Where the right wing of a sailplane drone comes apart, this part closes the inner panel and receives the outer one, which rises 3.5 degrees more. From the hinge line, the flat underside and the joint, it must take: a joiner bar 6 × 16 mm, reaching 120 mm inboard at x 84, with its underside at z 5; a 5 mm pin, 15 mm deep, at x 22, z 8.5; a connector 23 × 8 × 12 mm at x 49, z 11; and a latch bar 10 × 5 mm, 16 mm deep, at x 138 with its underside at z 7, held from below by an M3 button-head screw 9 mm from the joint. Pin, connector and latch follow the outer panel's angle. The panel is 26 mm thick, with skins of 1 mm, spar caps 1.2 mm thick at x 100 to 116, a 3 mm web at x 108, and a rear spar at x 8 to 10. At 3 g the bar brings 79 N and 47 N m. Forty a year.

Four sockets at two angles, a closing plate and a path into the spar would be many pieces in wood. Sintered nylon makes them one, with no tool.

The joiner's 47 N m over 120 is a couple of about 390 N, and the lift of 79 N raises the force at the socket's mouth to about 470. The bar lies 24 behind the web, so each force also twists, by 9 N m at the bar's inner end and 11 at the mouth. I therefore run a closed box with 1.2 walls from the bar's sleeve to the web, bonded to web and caps over nearly the bar's whole length. A hole of 8 lets the powder out.

The end plate is mitred to the 3.5 degrees: 3 thick at the underside and 1.4 at the top. Behind it a spigot 10 deep is glued inside the skins, with windows to save weight.

The joiner's socket has 0.2 of play a side. The pin's bore is 5.2. The connector's pocket has a shoulder behind it and a way for the wires. A recess in the underside takes the latch screw's head.

The part in build123d (millimetres):

```python
"""Right end rib. The origin lies on the hinge line and the flat underside, at the inner panel's root: x runs forward, and the joint is at y = -953."""

import math
from bisect import bisect
from functools import cache
from build123d import *

BOND = 0.18  # glue line to the inside of a shell
SEAM = 0.09  # half the glue line between two trimmed edges
PLAY = 0.2  # a side, in printed sockets
LEAD_IN = 0.6
DRAFT = 0.04  # lean of a shell's wall at its rim
HINGE = 710
ROOT_Y = 100
KINK = 3.5
PLANFORM = [(100, 515, 793), (500, 521, 793), (800, 526.5, 791), (1053, 532, 786.5), (1405, 542, 777), (1806, 559, 758.5), (2008, 571.5, 746.5),
            (2158, 585.5, 735.5), (2260, 598.5, 726), (2363, 619, 712), (2415, 638, 703), (2445, 657, 696), (2457, 674, 691)]
NOSE_Z, SKIN, EDGE = 4.8, 1.0, 1.0  # height of the leading edge, skin with its laminate, trailing edge
BED = SKIN + BOND
INNER = dict(start=ROOT_Y, length=953, thick=(30, 26), front=(124, 116), rear=(94, 100), cap=1.2, web=3, flange=3, ribs=(300, 520, 720))
OUTER = dict(start=1053, length=1105, thick=(26, 15), front=(116, 96), rear=(100, 90), cap=0.8, web=2, flange=0, ribs=(200, 420, 600, 820, 970))
PANELS = {"inner": INNER, "outer": OUTER}
RIB_SPIGOT = 10
WEB = 2
REAR_SPAR_X = 8
HINGE_GAP = 0.5
BOX_WALL = 1.2
JOINER_Z = 5
OUTER_JOINER_X, OUTER_JOINER_WIDE, OUTER_JOINER_DEEP, OUTER_JOINER_ARM = 84, 6, 16, 120
LATCH_X, LATCH_Y, LATCH_Z, LATCH, LATCH_SEAT, LATCH_HOLE = 138, 9, 7, (10, 32, 5), 4, 7.5
PIN_D = 5
PIN_LENGTH = 30
JOINT_PIN = (22, 8.5)
PLUG = (23, 8, 12)
PLUG_AT = (49, 11)
CUT = Mode.SUBTRACT


def faired(rows, at):
    """A table's values at a place, on fair curves through its rows."""
    def slope(k, i):
        a, b, c = rows[(m := min(max(k, 1), len(rows) - 2)) - 1:m + 2]
        p, q = (b[i] - a[i]) / (b[0] - a[0]), (c[i] - b[i]) / (c[0] - b[0])
        return p + (q - p) * (2 * rows[k][0] - a[0] - b[0]) / (c[0] - a[0])

    k = min(max(bisect([r[0] for r in rows], at) - 1, 0), len(rows) - 2)
    h = rows[k + 1][0] - rows[k][0]
    t = (at - rows[k][0]) / h
    return [(1 - t) ** 2 * ((1 + 2 * t) * rows[k][i] + t * h * slope(k, i)) + t * t * ((3 - 2 * t) * rows[k + 1][i] + (t - 1) * h * slope(k + 1, i))
            for i in range(1, len(rows[0]))]


def quarter(run, inset):
    """The parallel inside a cubic that rises from a rim (u, 0) to a crown (0, v)."""
    p = [Vector(q) for q in run]
    a, b = p[0] - Vector(inset, 0), p[3] - Vector(0, inset)
    way = p[3] + p[2] - p[1] - p[0]
    inward = Vector(-way.Y, way.X).normalized()
    f = 1 + inset * (1 + (inward.X + inward.Y) / 2) / (3 / 8 * (p[1] - p[0] + p[2] - p[3]).dot(inward))
    return [(q.X, q.Y) for q in (a, a + (p[1] - p[0]) * f, b + (p[2] - p[3]) * f, b)]


def back(runs):
    return [run[::-1] for run in runs[::-1]]


def outline(runs):
    """A closed wire of lines and Bezier curves; straight lines close the gaps between them."""
    edges = []
    for run, after in zip(runs, runs[1:] + runs[:1]):
        if len(run) > 1:
            edges.append(Edge.make_bezier(*run) if len(run) > 2 else Edge.make_line(*run))
        if math.dist(run[-1], after[0]) > 1e-6:
            edges.append(Edge.make_line(run[-1], after[0]))
    return Wire(edges)


def flat(runs, u, v):
    """The face inside a section, laid into XY by two of its coordinates."""
    face = Face(outline([[(p[u], p[v], 0) for p in run] for run in runs]))
    return face if face.normal_at().Z > 0 else -face


def block(xs, ys, zs):
    return Solid.make_box(*(abs(b - a) for a, b in (xs, ys, zs)), Plane((min(xs), min(ys), min(zs))))


def post(at, way, d, length):
    return Solid.make_cylinder(d / 2, length, Plane(at, z_dir=way))


def bore(at, way, d, length):
    """A hole with its lead-in."""
    return post(at, way, d, length) + Solid.make_cone(d / 2 + LEAD_IN, d / 2, LEAD_IN, Plane(at, z_dir=way))


def pocket(at, way, wide, high, length):
    """A square socket along y with its lead-in; at is the middle of its mouth."""
    x, y, z = at
    rims = [Wire.make_polygon([(x + u * (wide / 2 + flare), y + way * depth, z + v * (high / 2 + flare)) for u, v in ((-1, -1), (1, -1), (1, 1), (-1, 1))])
            for depth, flare in ((0, LEAD_IN), (LEAD_IN, 0), (length, 0))]
    return Solid.make_loft(rims, ruled=True)


def across(y):
    """A sketch plane across the span: its x is x, its y is z, and it extrudes inward."""
    return Plane.XZ.offset(-y)


def aerofoil(y, side, inset, nose, tail, front, rear, thick, height, end, rise=0):
    """One side of a flat-bottomed glider section, from the leading edge back to x = end."""
    reach, high = nose - front, (thick - height if side > 0 else height) - SEAM
    full, blunt = (0.48, 0.58) if side > 0 else (0.8, 0.76)
    curve = quarter([(reach, 0), (reach - DRAFT * full * high, full * high), (blunt * reach, high), (0, high)], inset)
    runs = [[(front + u, y, rise + height + side * (SEAM + v)) for u, v in curve]]
    if side < 0:
        return runs + [[(front, y, rise + inset), (end, y, rise + inset)]]
    top, third, u = rise + thick - inset, (rear - end) / 3, (rear - end) / (rear - tail)
    fall = thick - min(EDGE, thick / 3)
    z, slope = top - fall * u * u * (4 - u) / 3, fall * u * (8 - 3 * u) / 3 / (rear - tail)
    return runs + [[(front, y, top), (rear, y, top)], [(rear, y, top), (rear - third, y, top), (end + third, y, z + slope * third), (end, y, z)]]


def along(panel, size, y):
    root, end = PANELS[panel][size]
    return root + (end - root) * y / PANELS[panel]["length"]


def edges_at(panel, y):
    return [HINGE - s for s in faired(PLANFORM, PANELS[panel]["start"] + y)]


def wing_section(panel, end=HINGE_GAP):
    return lambda y, side, inset: aerofoil(y, side, inset, *edges_at(panel, y), *(along(panel, n, y) for n in ("front", "rear", "thick")), NOSE_Z, end)


def height_at(panel, x, y):
    return wing_section(panel, x)(y, 1, 0)[-1][-1][2]


def web_x(panel, y):
    return (along(panel, "front", y) + along(panel, "rear", y)) / 2


def between_caps(panel, y):
    return BED + PANELS[panel]["cap"], along(panel, "thick", y) - BED - PANELS[panel]["cap"]


def rib_face(panel, y):
    """The room between the skins at y, less the spar caps."""
    section = wing_section(panel, REAR_SPAR_X + WEB + SEAM)
    low, high = between_caps(panel, y)
    wide = along(panel, "front", y) - along(panel, "rear", y) + 0.6
    with BuildSketch() as face:
        add(flat(section(y, 1, BED) + back(section(y, -1, BED)), 0, 2))
        with Locations((web_x(panel, y), 0)):
            Rectangle(wide, 2 * (low + SEAM), mode=CUT)
        with Locations((web_x(panel, y), high - SEAM)):
            Rectangle(wide, 20, align=(Align.CENTER, Align.MIN), mode=CUT)
    return face.sketch


def rib_windows(panel, y, margin):
    """The spigot's windows before and behind the spar; the connector's boss stands in the rear one."""
    front, rear = along(panel, "front", y) + 4, along(panel, "rear", y) - 1.5
    nose, low = front + 0.45 * (edges_at(panel, y)[0] - front), BED + margin
    with BuildSketch() as face:
        Polygon((26, low), (rear, low), *[(x, height_at(panel, x, y) - low) for x in (rear, 60, 26)], align=None)
        if nose - front > 15:
            Polygon((front, low), (nose, low + 0.5), (nose, 0.88 * along(panel, "thick", y) - low), (front, along(panel, "thick", y) - low), align=None)
    return face.sketch


def end_face(panel, y):
    section = wing_section(panel, REAR_SPAR_X)
    return flat(section(y, 1, 0) + back(section(y, -1, 0)), 0, 2)


def end_rib(panel, y, way):
    """The spigot inside the skins from y on."""
    far = max(y, y + way * RIB_SPIGOT)
    with BuildPart() as part:
        with BuildSketch(across(far)):
            add(rib_face(panel, far))
            add(rib_windows(panel, far, 1.4), mode=CUT)
        extrude(amount=RIB_SPIGOT)
    return part.part


def spar_box(panel, ends, rear, cells):
    """A closed box from a joiner's socket to the spar, bonded to web and caps: it carries the joiner's shear, and the twist of its offset.
    cells: from, to and rear of each hollow."""
    def body(a, b, x, wall):
        def rim(y):
            (low, high), front = between_caps(panel, y), web_x(panel, y) - PANELS[panel]["web"] / 2 - SEAM - wall
            return Wire.make_polygon([(u, y, z) for u, z in ((x, low + SEAM + wall), (front, low + SEAM + wall), (front, high - SEAM - wall), (x, high - SEAM - wall))])
        return Solid.make_loft([rim(a), rim(b)], ruled=True)

    start = cells[0][0]
    with BuildPart() as part:
        add(body(*ends, rear, 0))
        for cell in cells:
            add(body(*cell, BOX_WALL), mode=CUT)
        add(post((web_x(panel, start) - 11, start, 13), (0, ends[1] - start, 0), 8, abs(ends[1] - start) + 1), mode=CUT)  # lets the powder out
    return part.part


def outer_box(panel, y, way):
    """The box round one arm of the outer joiner, from the joint at y."""
    half = OUTER_JOINER_WIDE / 2 + PLAY + 1.4
    return spar_box(panel, (y + way * 4, y + way * (OUTER_JOINER_ARM + 2.5)), OUTER_JOINER_X - half,
                    [(y + way * 15, y + way * (OUTER_JOINER_ARM - 2), OUTER_JOINER_X + half)])


def plug_seat(at, way, size=PLUG):
    """A plug's pocket, with a shoulder and the way for its wires."""
    return pocket(at, way, size[0] + PLAY, size[1] + PLAY, size[2]) + pocket(at, way, size[0] - 3, size[1] - 1, size[2] + 6)


KINKED = Pos(0, INNER["length"], 0) * Rot(KINK, 0, 0)  # the outer panel on the inner one


def joint_bosses(way):
    """At the panel joint, in the outer panel's frame: what stands round latch, pin and plug on one side."""
    return [block((LATCH_X - 7, LATCH_X + 7), (way, way * (LATCH[1] / 2 + 2)), (2.9, LATCH_Z + LATCH[2] + 2)),
            post((JOINT_PIN[0], way, JOINT_PIN[1]), (0, way, 0), 9, PIN_LENGTH / 2 + 1.5),
            block((PLUG_AT[0] - 13.2, PLUG_AT[0] + 13.2), (way, way * (PLUG[2] + 1.5)), (PLUG_AT[1] - 5.7, PLUG_AT[1] + 5.7))]


def joint_holes(way):
    return [pocket((LATCH_X, 0, LATCH_Z + LATCH[2] / 2 + PLAY), way, LATCH[0] + 2 * PLAY, LATCH[2] + 2 * PLAY, LATCH[1] / 2 + 0.5),
            post((LATCH_X, way * LATCH_Y, -2), (0, 0, 1), LATCH_HOLE - 0.7, LATCH_SEAT + 2),
            post((LATCH_X, way * LATCH_Y, 0), (0, 0, 1), 3.4, LATCH_Z + 1),
            bore((JOINT_PIN[0], 0, JOINT_PIN[1]), (0, way, 0), PIN_D + (PLAY if way < 0 else 0.3), PIN_LENGTH / 2 + (way > 0)),
            plug_seat((PLUG_AT[0], 0, PLUG_AT[1]), way)]


def outer_socket(y, way):
    """The sleeve for one arm of the outer joiner, and its bore."""
    half, top = OUTER_JOINER_WIDE / 2 + PLAY, JOINER_Z + OUTER_JOINER_DEEP + PLAY
    return (block((OUTER_JOINER_X - half - 1.4, OUTER_JOINER_X + half + 1.4), (y + way * 3, y + way * (OUTER_JOINER_ARM + 2.5)), (BED, top + 1.4)),
            pocket((OUTER_JOINER_X, y, JOINER_Z + OUTER_JOINER_DEEP / 2), way, 2 * half, OUTER_JOINER_DEEP + 2 * PLAY, OUTER_JOINER_ARM + PLAY))


@cache
def make_left_end_rib():
    end, inside = INNER["length"], INNER["length"] - INNER["flange"]
    sleeve, socket = outer_socket(end, -1)
    with BuildPart() as part:
        with BuildSketch(across(end)):
            add(end_face("inner", inside))
        extrude(amount=INNER["flange"])
        add(KINKED * block((-10, 220), (0, 10), (-5, 40)), mode=CUT)  # the mitre
        add([end_rib("inner", inside, -1), outer_box("inner", end, -1)])
        add([sleeve, *(KINKED * boss for boss in joint_bosses(-1))])
        for hole in (socket, *(KINKED * hole for hole in joint_holes(-1))):
            add(hole, mode=CUT)
    return part.part


part = make_left_end_rib()

with BuildPart() as twin:
    add(mirror(part, Plane.XZ, mode=Mode.PRIVATE))

result = twin.part
```
